Under the left end of a bookcase's top shelf, a hidden part must tie the shelf to the side frame.

What it meets (depths from the wall, heights from the board's underside):
- the shelf board, 15 mm plywood, joined to it for good; the board's end touches the frame;
- the frame's inner face, flat for 25 mm below the board, with M6 threads at depths 28 and 136 mm, 12.5 mm down. The threads begin at the face, in holes at least 16 mm deep;
- M6 x 30 bolts with heads 13 mm wide and 4 mm high on washers 16 mm wide and 1.6 mm thick, turned with a key from the shelf's side and undone for house moves;
- the shelf's front lip, whose rear face is at depth 192 mm and which hangs 15 mm down.

It carries 110 N downward, and up to 200 N pulling the shelf from the frame at the rear bolt. The room is dry. Make 3,000 a year.

An oak strip 30 mm wide and 25 mm high fills the flat on the frame. It is 186 mm long, 3 mm short of the lip and of the wall, so neither can hold it off its seat.

The bolts cross it through 7 mm holes, with 17 mm counterbores 15 mm deep that hide head and washer. The remaining 15 mm of oak is clamped against the frame, and the bolt reaches 13.4 mm into its thread. Above and below each counterbore 4 mm of wood is left, which is why the strip isn't lower.

Glue and two 4 mm screws from below hold it to the board. Their heads sit in 10 mm bores, 6 mm deep, so a 30 mm screw enters the board by 11 mm and can't break through the top. They lie 30 mm inside the bolts, clear of the counterbores.

The cleat hangs 10 mm lower than the lip, so its lower front corner is rounded to R20. It is planed strip, crosscut, routed at the nose and bored from two sides.

The model, in CadQuery:

```python
"""Cleat 1 left.

X runs from the frame toward the shelf's middle, Y toward the wall, Z up.
The origin lies at the wall, in the middle of the cleat's width and height:
depths from the wall are negative Y, and the board's underside is at Z = 12.5.
The side frame has a front and a rear post, with a rung between them at each shelf.
"""

import cadquery as cq

DEPTH = 406
HEIGHT = 1700
SHELF_PITCH, TOP_SHELF = 325, 1505
LEVELS = {n: TOP_SHELF - (n - 1) * SHELF_PITCH for n in range(1, 6)}  # shelf tops; shelf 1 is the highest
LEFT = 1
TOP_DEPTH = 200
POST_FOOT, POST_TOP = 30, 60  # the posts widen upward
FRONT_SET = 12
PANEL_T = 15
LIP_T = 20
CLEAT_W, CLEAT_H, CLEAT_R, CLEAT_GAP = 30, 25, 20, 3  # a cleat ends just short of the lip and of the wall
BOLT_HOLE = 7
BOLT_BORE = 17
BOLT_SINK = 15
FRONT_BOLT = 35  # from the joint of front post and rung, beyond the ends of the dowels that hold it
SCREW_D = 4
SCREW_HOLE = 4.5
SCREW_BORE = 10
SCREW_SINK = 6
SCREW_END = 30
PAD_H = 5
BOLT_DROP = PANEL_T + CLEAT_H / 2


def rise(z):
    return (z - PAD_H) / (HEIGHT - PAD_H)


def front(z):
    return -DEPTH + (DEPTH - TOP_DEPTH) * rise(z)


def post(z):
    return POST_FOOT + (POST_TOP - POST_FOOT) * rise(z)


def bolts(n):
    """How far back a shelf's bolts lie: one in the middle of the rear post, one in the rung."""
    z = LEVELS[n] - BOLT_DROP
    return -round(post(z) / 2), round(front(z) + post(z) + FRONT_BOLT)


def shelf_front(n):
    return round(front(LEVELS[n]) + FRONT_SET)


def cleat_front(n):
    return shelf_front(n) + LIP_T + CLEAT_GAP


def screws(n):
    """How far back a cleat's screws lie: two in a short one, three in a long one."""
    rear, fore = bolts(n)
    ends = [rear - SCREW_END, fore + SCREW_END]
    return ends + [sum(ends) / 2] * (n > 3)


n = 1
side = LEFT

bolt_plane = cq.Plane(origin=(side * CLEAT_W / 2, 0, 0), xDir=(0, 1, 0), normal=(side, 0, 0))
screw_plane = cq.Plane(origin=(0, 0, SCREW_SINK - CLEAT_H / 2), xDir=(0, 1, 0), normal=(0, 0, -1))

cleat = (
    cq.Workplane("XY", origin=(0, cleat_front(n), 0))
    .box(CLEAT_W, -CLEAT_GAP - cleat_front(n), CLEAT_H, centered=(True, False, True))
    .edges("<Y and <Z")
    .fillet(CLEAT_R)
)
cleat = (
    cleat.copyWorkplane(cq.Workplane(bolt_plane))
    .pushPoints([(y, 0) for y in bolts(n)])
    .cboreHole(BOLT_HOLE, BOLT_BORE, BOLT_SINK)
)
cleat = (
    cleat.copyWorkplane(cq.Workplane(screw_plane))
    .pushPoints([(y, 0) for y in screws(n)])
    .circle(SCREW_BORE / 2)
    .cutBlind(SCREW_SINK)
    .pushPoints([(y, 0) for y in screws(n)])
    .cskHole(SCREW_HOLE, 2 * SCREW_D, 90)
)

result = cleat
```
